- Piston rod of an electric cylinder: 20 kN push and pull, 30 kN peaks, 350 mm stroke.
- Datum: its seat on the piston's web, which has a 40 mm hole and a 1.2 mm root radius.
- Piston: thread M48 x 1.5 from 3 to 17 mm above the seat, then a plain 50 mm register to 28 mm, where the piston ends. A locking screw with a 4 mm point, 3 mm long, comes in at 23 mm.
- Rod end: collar 50 mm across, bearing 583 mm above the seat, with an M40 x 2 stub 44 mm long.
- A ball screw with a 37.5 mm support ring runs inside; trapped air must escape.
- Bush for a 50 f7 rod, never lower than 44 mm above the seat. Wiper never higher than 455 mm. Bellows beyond it.
- 300 a year.

The screw needs room inside, so the rod is a tube: C45, 38.1 mm bore, cut to 583 mm. That bore also serves as the core of the M40 x 2 thread, tapped 48 mm deep. At the root of the M48 thread the wall sees 20,000 / 533 mm² = 38 MPa.

Push goes through the end faces and not the threads. Both ends are chamfered to 46 mm; the lower one clears the web's root radius. Between 40 and 46 mm there are 405 mm², so 49 MPa.

The outside is ground to 49.92 mm and hard-chromed 0.02 mm a side, which gives 50 f7 for bush and wiper.

A 3 mm cross hole 31 mm up vents the bore just above the piston and stops short of the bush. The locking hole is 4.2 mm wide and 3.3 mm deep, leaving 1.4 mm of wall under the drill's point. It is not drilled with the rod on its own: where the M48 thread pulls up tight is not known beforehand, and the screw's point has only 0.1 mm of play a side. It is drilled through the piston's screw hole once the rod is tight on its seat. Spanner flats, 46 mm across, lie under the bellows, where the wiper never reaches.

CAD program (build123d, mm):

```python
"""Rod."""

import math
from build123d import *

PISTON_BORE_L = 79
PISTON_WEB = 4
ROD_SEAT = PISTON_BORE_L + PISTON_WEB
LOCK_UP = 106
DOG_L = 3
DOG_HOLE = 4.2
ROD_D, ROD_BORE, ROD_L = 50, 38.1, 583
ROD_FACE = 46  # both ends are chamfered down to this; the lower one clears the radius round its seat
ROD_GROUND = ROD_D - 0.08  # with 0.02 of chrome a side it is 50 f7
ROD_FLATS, ROD_FLATS_L, ROD_FLATS_R, ROD_FLATS_DOWN = 46, 18, 10, 66  # for a spanner, under the bellows; they never reach the wiper
ROD_THREAD = 48
ROD_THREAD_L = 20
ROD_TAP = 40
ROD_TAP_L = 48
ROD_VENT, ROD_VENT_UP = 3, 31  # the hollow rod breathes into the barrel; the holes stop short of the bush
HIGH = (Align.CENTER, Align.CENTER, Align.MAX)


def facing(at, way):
    return Plane(origin=at, z_dir=way).location


def chamfered(points):
    """A chain of (diameter, z) or (diameter, z, chamfer) corners, with the chamfers cut."""
    chain = []
    for k, (d, z, *size) in enumerate(points):
        if not size:
            chain.append((d, z))
            continue
        for other in (points[k - 1], points[(k + 1) % len(points)]):
            share = size[0] / math.hypot((other[0] - d) / 2, other[1] - z)
            chain.append((d + (other[0] - d) * share, z + (other[1] - z) * share))
    return chain


def half_section(*points):
    """The sketch of a turned piece, to be revolved about Z."""
    with BuildSketch(Plane.XZ) as sketch:
        with BuildLine():
            Polyline(*[(d / 2, z) for d, z in chamfered(points)], close=True)
        make_face()
    return sketch.sketch


def drilled(d, depth):
    """A blind hole below the current locations, ending in the drill's point."""
    Cylinder(d / 2, depth, align=HIGH, mode=Mode.SUBTRACT)
    with Locations((0, 0, -depth)):
        Cone(0, d / 2, 0.3 * d, align=HIGH, mode=Mode.SUBTRACT)


with BuildPart() as rod:
    revolve(half_section((ROD_BORE, 0), (ROD_THREAD, 0, (ROD_THREAD - ROD_FACE) / 2), (ROD_THREAD, ROD_THREAD_L), (ROD_GROUND, ROD_THREAD_L), (ROD_GROUND, ROD_L, (ROD_GROUND - ROD_FACE) / 2),
                         (ROD_TAP, ROD_L), (ROD_TAP, ROD_L - ROD_TAP_L), (ROD_BORE, ROD_L - ROD_TAP_L)), Axis.Z)
    with BuildSketch(Plane.XZ):
        with Locations(*[(side * (ROD_FLATS + ROD_D) / 2, ROD_L - ROD_FLATS_DOWN) for side in (-1, 1)]):
            RectangleRounded(ROD_D, ROD_FLATS_L + 2 * ROD_FLATS_R, ROD_FLATS_R)
    extrude(amount=ROD_D, both=True, mode=Mode.SUBTRACT)
    with Locations(facing((0, 0, ROD_VENT_UP), (1, 0, 0))):
        Hole(ROD_VENT / 2)
    with Locations(facing((0, ROD_D / 2, LOCK_UP - ROD_SEAT), (0, 1, 0))):
        drilled(DOG_HOLE, DOG_L + 0.3)

result = rod.part
```
